Forty of these a year: the lever by which a pushrod turns a control flap on a small aircraft. Datum is the hinge axis, which lies in the flap's top face; x runs aft and y up, in mm.

The rod ends in a sprung fork with a 1.6 mm pin and a 2.3 mm gap. The pin must sit at x 0, y 18, straight above the hinge, so that the flap moves alike both ways. The fork pulls and pushes along x with up to 30 N when the servo stalls.

The flap is soft and 14 mm thick. A slot 2.2 mm wide goes through it, from x 13 to x 35, with round ends. Hinge tape covers the top face back to x 25 and is slit from x 6 aft. Hot-melt resin glues the lever to the flap, with a bead round its foot from x 5 to x 45, 14 mm wide and 4.5 mm high. The flap swings 37° up and 30° down, outdoors and often over damp grass.

The fork's gap settles the thickness: 2 mm phenolic laminate leaves 0.3 mm of play. It is a flat outline, so I rout it from sheet. In plain inside corners between foot and tab, a 2 mm cutter leaves 1 mm radii, which catch on the slot's ends and hold the foot about 0.2 mm off the flap. So each corner has a round relief in the foot's underside, beside the tab, 2 mm wide and 1 mm high.

The pin's hole is 1.7 mm, in a round head of 3 mm radius. At 30 N the pin presses on it with 30 / (1.6 x 2) = 9 MPa, which laminate bears easily. From the head the lever leans back to a foot that stands on the flap from x 7 to x 38, clear of the hinge and inside the tape's slit.

A tab 20 mm long goes 13 mm down into the slot, nearly through the flap, so that the soft material is loaded over its full depth. The 30 N at 18 mm height bends the tab's 133 mm³ with 4 MPa. Its lower corners have 1 mm chamfers to find the slot. The tab has 0.2 mm of play in the slot's width, so it is the resin that keeps the lever from tipping out.

The part in CadQuery (millimetres):

```python
"""Horn. Flat: x aft from the hinge, y up from the elevon's top."""

from math import acos, atan2, cos, hypot, sin
import cadquery as cq

HORN_R = 18
LAMINATE = 2  # thickness of the sheet
HORN_HEAD, HORN_FRONT, HORN_BACK, HORN_HEEL = 3, 7, 38, 2
HORN_TAB = (14, 34)
HORN_TAB_DEPTH = 13
RELIEF_R = 1  # room for a 2 mm cutter in the foot's underside, at both sides of the tab
PIN_HOLE = 1.7

front, back = HORN_TAB
touches = []  # where the front edge and the spine meet the round head
for (x, y), way in (((HORN_FRONT, 0), -1), ((HORN_BACK, HORN_HEEL), 1)):
    angle = atan2(y - HORN_R, x) + way * acos(HORN_HEAD / hypot(x, y - HORN_R))
    touches.append((HORN_HEAD * cos(angle), HORN_R + HORN_HEAD * sin(angle)))

horn = (
    cq.Workplane("XY")
    .moveTo(*touches[0])
    .lineTo(HORN_FRONT, 0)
    .lineTo(front - 2 * RELIEF_R, 0)
    .threePointArc((front - RELIEF_R, RELIEF_R), (front, 0))
    .lineTo(front, -HORN_TAB_DEPTH)
    .lineTo(back, -HORN_TAB_DEPTH)
    .lineTo(back, 0)
    .threePointArc((back + RELIEF_R, RELIEF_R), (back + 2 * RELIEF_R, 0))
    .lineTo(HORN_BACK, 0)
    .lineTo(HORN_BACK, HORN_HEEL)
    .lineTo(*touches[1])
    .threePointArc((0, HORN_R + HORN_HEAD), touches[0])
    .close()
    .moveTo(0, HORN_R)
    .circle(PIN_HOLE / 2)
    .extrude(LAMINATE)
    .edges("|Z")
    .edges("<Y")
    .chamfer(1)  # lead-in of the tab
)

result = horn
```
